Design the link between the shoulder and elbow joints of a small robot arm. Wires run through it. All lengths start at the shoulder-side mouth.

- Shoulder side: socket Ø81.0, 12.2 mm deep, in a Ø90 housing. Eight M4 × 10 screws point inward, 6 mm inside the mouth, evenly spaced from 22.5°; their tips reach a radius of 33.9 mm.
- Elbow side: mouth at 136.55 mm, socket Ø67.0, 9.2 mm deep, in a Ø75 housing. Eight M3 × 8 screws lie 4.5 mm inside this mouth at the same angles; their tips reach a radius of 28.4 mm.
- At its mouth each housing steps down, to Ø88 and Ø73, for a flat rubber ring that covers the screws. The link's rims must keep these rings from sliding off.
- Bending: 37 N·m held, 54 N·m at the drive's peak, 73 N·m for a moment when the brake catches at speed. Under 37 N·m the ends may tilt by 0.0003 rad at most.
- A wire bundle with a 9.8 × 5 mm plug must pass, and no screw may touch it.
- Workshop air, touched by people; 3,000 a year.

Stiffness and screw threads decide this part; strength hardly matters. It is turned from thick 6061-T6 tube, because everything except the radial screw threads is round about one axis.

The middle is Ø66 with a Ø56 bore. Its second moment is 449,000 mm⁴, so 37 N·m tilts the ends by 37,000 × 137/(69,000 × 449,000) = 0.00016 rad. At 73 N·m the stress is only 5.4 MPa.

The bore also suits the elbow screws: their tips stop 0.4 mm short of it, so the wires see no points. The spigots are Ø80.96 and Ø66.96, a 0.04 mm slip fit. They are 12 and 9 mm long, 0.2 mm short of the socket floors, so that the shoulders seat and set the length.

Outside, the tube flares to Ø90 and Ø75 with rounded transitions. These rims stand 1 mm above the housings' mouths and keep the rubber rings in place. The rings stand up to 1 mm proud of the rims, so a hand meets a small step there, but its edge is soft and chamfered.

CAD program (CadQuery, mm):

```python
"""Upper arm tube."""

import cadquery as cq

UPPER_ARM = 243.55
SLIP = 0.04
LEAD = 0.4
SCREW_EDGE, SPIGOT_SHORT = 1.5, 0.2  # screw diameters to the socket's mouth and to the spigot's end; a tube stops short of the ledge


def spaced(count):
    """Even angles that straddle the x axis."""
    return [360 * (k + 0.5) / count for k in range(count)]


class Seam:
    """A socket that takes a spigot and radial countersunk screws under a flat ring. z = 0 is its mouth; it runs down."""

    def __init__(self, r, socket, screw, count):
        self.r, self.socket, self.screw, self.count = r, socket, screw, count
        self.edge = SCREW_EDGE * screw
        self.depth = 2 * self.edge + SPIGOT_SHORT
        self.spigot = socket - SLIP / 2


LARGE, LARGE_PORT = Seam(45, 40.5, 4, 8), 59
MEDIUM, MEDIUM_PORT = Seam(37.5, 33.5, 3, 8), 48
UPPER_TUBE_R = 33
UPPER_TUBE_BORE = 56
FLARE_RIM, FLARE_BLEND = 2.5, 4
UPPER_TUBE = (LARGE, MEDIUM, UPPER_ARM - LARGE_PORT - MEDIUM_PORT, UPPER_TUBE_R, UPPER_TUBE_BORE, 10, 5)


def arm_tube_profile(first, second, length, r, bore, first_flare, second_flare):
    """z = 0 and z = length are the shoulders that meet the two sockets."""
    low, high = SPIGOT_SHORT - first.depth, length + second.depth - SPIGOT_SHORT
    return [
        (bore / 2, low + 0.5), (bore / 2 + 0.5, low),
        (first.spigot - LEAD, low), (first.spigot, low + LEAD),
        (first.spigot, 0), (first.r, 0), (first.r, FLARE_RIM),
        (r, FLARE_RIM + first_flare), (r, length - FLARE_RIM - second_flare),
        (second.r, length - FLARE_RIM), (second.r, length), (second.spigot, length),
        (second.spigot, high - LEAD), (second.spigot - LEAD, high),
        (bore / 2 + 0.5, high), (bore / 2, high - 0.5),
    ]


def make_arm_tube(first, second, length, r, bore, *flares):
    tube = (
        cq.Workplane("XZ")
        .polyline(arm_tube_profile(first, second, length, r, bore, *flares))
        .close()
        .revolve(360, (0, 0, 0), (0, 1, 0))
    )
    # the flares blend into the tube and round off at their rims
    tube = tube.edges("%CIRCLE").filter(lambda e: abs(e.radius() - r) < 0.001).fillet(FLARE_BLEND)
    rims = (FLARE_RIM, length - FLARE_RIM)
    tube = tube.edges("%CIRCLE").filter(lambda e: any(abs(e.Center().z - z) < 0.001 for z in rims)).fillet(1)

    for seam, z in ((first, -first.edge), (second, length + second.edge)):
        hole = (
            cq.Workplane("YZ", origin=(bore / 2 - 1, 0, z))
            .circle(seam.screw / 2)
            .extrude(seam.socket - bore / 2 + 1)
        )
        for angle in spaced(seam.count):
            tube = tube.cut(hole.rotate((0, 0, 0), (0, 0, 1), angle))
    return tube


result = make_arm_tube(*UPPER_TUBE)
```
